- The half of a small slip clutch that gives way when a child forces a toy's twisting joint. It slides and turns on a 2.0 mm steel shaft.
- Datum: z 0 is the face of the nylon flange it rests on.
- Flange: four dogs, 0.5 high, from radius 2.1 to 4.0, 0.7 wide on top, flanks at 55° to the shaft.
- A 4.8 mm spring presses on the far face, at z 2.5, with 7 N.
- Driven by a pinion of 10 teeth, module 0.5, shifted +0.35, 10 mm away, z -0.3 to 3.7.
- A wire tube stands 11.5 mm away, its skin 8.1 mm from this shaft.
- Torque: 22 mN·m in normal drive, at most 44 when forced, both ways.
- Greased, indoors; 200,000 a year.

The release torque depends on friction at the dogs, so the gear is acetal, which slides steadily on a nylon flange.

Centres of 10 mm and the 10-tooth pinion give 30 teeth of module 0.5. Shifted in by 0.35 module, they end at radius 7.88, which leaves 0.2 mm to the wire tube. At 44 mN·m a tooth carries 44 / 7.5 = 5.9 N.

Four pockets copy the dogs with 0.02 mm to spare over their tops, 0.03 on their flanks and 0.1 at their ends. They are 0.52 mm deep, so 2 mm of the gear's 2.5 mm thickness stays behind them. When forced, the gear climbs 0.5 mm and its teeth reach z 3.0, still within the pinion's length.

The bore is 2.14 mm, free enough to slide up the shaft under load.

Teeth, bore and pockets are moulded from one side. The gate lies on the plain face, away from the dogs.

The part in build123d (millimetres):

```python
"""Clutch gear. The flange's face, z 0 in the brief, lies at z 7.6 here."""

import math
from functools import cache
from build123d import *

DRAFT = 0.6
SHIFT = 0.35
BACKLASH = 0.08
TWIST_MODULE = 0.5
CLUTCH_TEETH = 30
CLUTCH_Z = 7.6
CLUTCH_TOP = 10.1
CLUTCH_SHAFT_D = 2
CLUTCH_DOGS, DOG_H, DOG_TOP, DOG_FLANK = 4, 0.5, 0.7, 55  # the flanks' angle to the shaft


def polar(r, angle):
    return r * math.cos(math.radians(angle)), r * math.sin(math.radians(angle))


def lean(height, draft=DRAFT):
    return abs(height) * math.tan(math.radians(draft))


def between(low, high):
    """The solid with flat faces between two polygons."""
    sides = [[a, b, d, c] for a, b, c, d in zip(low, low[1:] + low[:1], high, high[1:] + high[:1])]
    return Solid(Shell([Face(Wire.make_polygon(corners)) for corners in (low, high, *sides)])).fix()


def across(outline, x0, x1):
    """A prism along x with this outline in y, z."""
    return between([(x0, *p) for p in outline], [(x1, *p) for p in outline])


def teeth(module, count, backlash=BACKLASH, shift=None, relief=0):
    """An involute gear's outline, a tooth on +x. Pinions are shifted out and their wheels in; the long teeth keep two in mesh when the bearings' play opens the centres."""
    shift = shift if shift is not None else SHIFT if count < 17 else -SHIFT
    pitch, angle = module * count / 2, math.radians(20)
    addendum, dedendum = (0.95, 1.25) if count < 17 else (1.1, 1.2) if shift else (1, 1.2)
    base, root, tip = pitch * math.cos(angle), pitch + module * (shift - dedendum) - relief, pitch + module * (shift + addendum)
    involute = lambda r: math.tan(a := math.acos(min(base / r, 1))) - a
    half = lambda r: math.degrees((module * (math.pi / 2 + 2 * shift * math.tan(angle)) - backlash / 2) / (2 * pitch) + involute(pitch) - involute(r))
    foot, edges = max(base, root), []
    for at in (k * 360 / count for k in range(count)):
        for way in (-1, 1):
            edges.append(Edge.make_three_point_arc(*(polar(r, at + way * half(r)) for r in (foot, (foot + tip) / 2, tip))))
            if foot > root:
                edges.append(Edge.make_line(*(polar(r, at + way * half(r)) for r in (root, foot))))
        edges.append(Edge.make_three_point_arc(*(polar(tip, at + way * half(tip)) for way in (-1, 0, 1))))
        edges.append(Edge.make_three_point_arc(*(polar(root, at + a) for a in (half(root), 180 / count, 360 / count - half(root)))))
    return Face(Wire(edges))


def dogs(play=0):
    top, foot = DOG_TOP / 2 + play, DOG_TOP / 2 + play + lean(DOG_H + play, DOG_FLANK)
    section = [(-foot, CLUTCH_Z), (-top, CLUTCH_Z + DOG_H + play), (top, CLUTCH_Z + DOG_H + play), (foot, CLUTCH_Z)]
    return [across(section, 2.1 - 5 * play, 4 + 5 * play).rotate(Axis.Z, k * 360 / CLUTCH_DOGS) for k in range(CLUTCH_DOGS)]


@cache
def make_clutch_gear():
    with BuildPart() as gear:
        with BuildSketch(Plane.XY.offset(CLUTCH_Z)):
            add(teeth(TWIST_MODULE, CLUTCH_TEETH))
            Circle(CLUTCH_SHAFT_D / 2 + 0.07, mode=Mode.SUBTRACT)
        extrude(amount=CLUTCH_TOP - CLUTCH_Z)
        add(dogs(0.02), mode=Mode.SUBTRACT)
    return gear.part


result = make_clutch_gear()
```
